Turning a square key through 90° must draw a cabinet door shut and hold it behind the frame's jamb. The cam sits on the lock's 8 mm square, which begins 26 mm behind the door's face and is 3.8 mm long, with an M5 thread in its end; with the door shut, the jamb's edge is 29 mm from the lock's axis, its rear face also 26 mm behind the door's face, and its side wall 59 mm from the axis. The last 2 mm of the door's travel squeeze a foam strip, the key is turned by hand with about 2 N m, stops in the lock limit the turn, and 200 cams a year are wanted.

A flat cam is enough here, because the square's shoulder and the jamb's rear face lie in the same plane. It is laser-cut from 4 mm S355, has its ramps ground on, and is tumbled and zinc-plated. At 4 mm it stands 0.2 mm past the end of the square, so the M5 screw clamps the cam and not the square.

It reaches 45 mm from the axis: 16 mm behind the jamb, and 14 mm short of the side wall. Unlocked, its 20 mm width leaves 19 mm to the jamb's edge.

A square-edged cam would strike the jamb while the foam still holds the door 2 mm open. The tip therefore falls by 2.5 mm over its last 12 mm, and both sides fall as much over 7 mm. The tip's corner slips behind the jamb first, and the ramps then pull the door in. With ramps on both sides the cam works for either direction of turn.

CAD program (FreeCAD, mm):

```python
"""Lock cam, as locked: the lock's axis is at x = y = 0, and the jamb lies toward -x.

z = 0 is the cam's rear face, 30 mm behind the door's face; z points forward, to the door.
"""

import FreeCAD as App
import Part
from FreeCAD import Vector

LOCK_SQUARE = 8
CAM_REACH = 45
CAM_HALF = 10
CAM_THICK = 4
CAM_RAMP = (7, 2.5)
CAM_TIP = 12


def outline(*corners):
    points = [Vector(*corner) for corner in corners]
    return Part.Face(Part.makePolygon(points + points[:1]))


def cam_blank():
    plate = Part.makeBox(CAM_REACH + CAM_HALF, 2 * CAM_HALF, CAM_THICK, Vector(-CAM_REACH, -CAM_HALF, 0))
    upright = [e for e in plate.Edges if e.BoundBox.ZLength > CAM_THICK / 2]
    plate = plate.makeFillet(6, upright)
    square = LOCK_SQUARE + 0.2
    return plate.cut(Part.makeBox(square, square, CAM_THICK, Vector(-square / 2, -square / 2, 0)))


run, fall = CAM_RAMP
part = cam_blank()
for s in (-1, 1):  # lead-ins that draw the door shut
    ramp = outline(
        (-CAM_REACH, s * (CAM_HALF - run), CAM_THICK),
        (-CAM_REACH, s * CAM_HALF, CAM_THICK),
        (-CAM_REACH, s * CAM_HALF, CAM_THICK - fall),
    )
    part = part.cut(ramp.extrude(Vector(CAM_REACH + CAM_HALF, 0, 0)))
tip = outline(
    (CAM_TIP - CAM_REACH, -CAM_HALF, CAM_THICK),
    (-CAM_REACH, -CAM_HALF, CAM_THICK),
    (-CAM_REACH, -CAM_HALF, CAM_THICK - fall),
)
part = part.cut(tip.extrude(Vector(0, 2 * CAM_HALF, 0)))  # the tip goes behind the jamb first

result = part.removeSplitter()
Part.show(result)
```
